Wires leave a drone's arm through the sawn end of a square aluminium tube, and something must keep them off the sharp edges there. Taking that end as datum, the tube is 22 mm square outside with 3 mm corners, and 20.4 mm inside with 2.2 mm corners. A metal strip 3 mm thick lies flush with the end on both the top and the bottom inner wall; it is 8 mm wide there and widens slightly inward. A plug of 10.2 x 5.2 mm must pass during assembly. Outside the tube there is 1.7 mm of room before the frame, and nothing may stand above the tube's faces. Vibration is constant, the load negligible. Four arms an aircraft make 400 a year.

Only soft, smooth edges are asked for, in a shape that fits round two strips. Sintered PA12 gives this without a tool and does not cut insulation.

A flange 21.6 mm square and 1.5 mm thick covers the ends of tube and strips, and stays inside the tube's outline. The bore is 18 x 12 mm, so the plug passes easily. At 14 mm high its edge would stand only 0.2 mm inside the strips' faces, and the bush also has 0.2 mm of play a side in the tube. Glued in off centre, it would leave one strip's sharp edge level with the nylon, where a wire can chafe. At 12 mm the nylon stands at least 1 mm inside the strips, and there is room for a wall of 0.8 mm under each. The wires touch the bore's edge toward the tube as well, and these walls close it into a ring that can be rounded without a break. The mouth is rounded to 0.8 mm, the edge toward the tube to 0.4 mm.

Behind the flange, a sleeve reaches 2.5 mm into the tube, and ends short of the tips of the first screws through the strips. A slot 12 mm wide in its top and bottom takes the strips, and passes 0.4 mm clear of their faces. The sleeve centres the bush with 0.2 mm a side, and glue holds it.

The model, in FreeCAD:

```python
"""Arm bush. Keeps the wires off the inner ends of the tube and its doublers, which lie at x = 0"""

import FreeCAD as App
import Part
from FreeCAD import Vector

TUBE, TUBE_WALL, TUBE_R = 22, 0.8, 3
EDGE_BREAK = 0.3
SLIDE_GAP = 0.4
TUBE_ROOT_R = 55
TUBE_BORE = TUBE - 2 * TUBE_WALL
PLUG_W = TUBE_BORE - SLIDE_GAP
DOUBLER = ((TUBE_ROOT_R, 4), (92, 7.8), (170, 7.8), (170, 6.3), (101, 4.6), (90, 0))  # half its outline, by radius from the body's centre
BUSH_L, BUSH_FLANGE, BUSH_BORE, BUSH_WALL = 2.5, 1.5, (18, 12), 0.8  # the loom's XT30 plug, 10.2 x 5.2, passes with room to spare


def rounded_block(x, length, width, height, radius):
    """Block from x along +x, centred on the x axis, with its long edges rounded"""
    block = Part.makeBox(length, width, height, Vector(x, -width / 2, -height / 2))
    return block.makeFillet(radius, [e for e in block.Edges if e.BoundBox.XLength > length / 2])


def bore_edges(shape, x):
    """Edges of the bore's mouth at x"""
    return [
        e for e in shape.Edges
        if e.BoundBox.XLength < 0.01
        and abs(e.CenterOfMass.x - x) < 0.01
        and abs(e.CenterOfMass.y) < BUSH_BORE[0] / 2 + 0.1
        and abs(e.CenterOfMass.z) < BUSH_BORE[1] / 2 + 0.1
    ]


bush = rounded_block(0, BUSH_L, PLUG_W, PLUG_W, TUBE_R - TUBE_WALL)
bush = bush.makeChamfer(EDGE_BREAK, [e for e in bush.Edges if abs(e.CenterOfMass.x - BUSH_L) < 0.01])

slot_w = 2 * DOUBLER[0][1] + 4
for way in (-1, 1):  # slots for the doublers, with a wall left between each and the bore
    z = way * (BUSH_BORE[1] / 2 + BUSH_WALL + TUBE / 2)
    bush = bush.cut(Part.makeBox(2 * BUSH_L, slot_w, TUBE, Vector(-BUSH_L, -slot_w / 2, z - TUBE / 2)))

flange = rounded_block(-BUSH_FLANGE, BUSH_FLANGE, TUBE - SLIDE_GAP, TUBE - SLIDE_GAP, TUBE_R)
bush = bush.fuse(flange).removeSplitter()
bush = bush.cut(rounded_block(-BUSH_L, 2 * BUSH_L, BUSH_BORE[0], BUSH_BORE[1], 3)).removeSplitter()

bush = bush.makeFillet(0.8, bore_edges(bush, -BUSH_FLANGE))
bush = bush.makeFillet(0.4, bore_edges(bush, BUSH_L))  # the wires touch this end too

result = bush
Part.show(result)
```
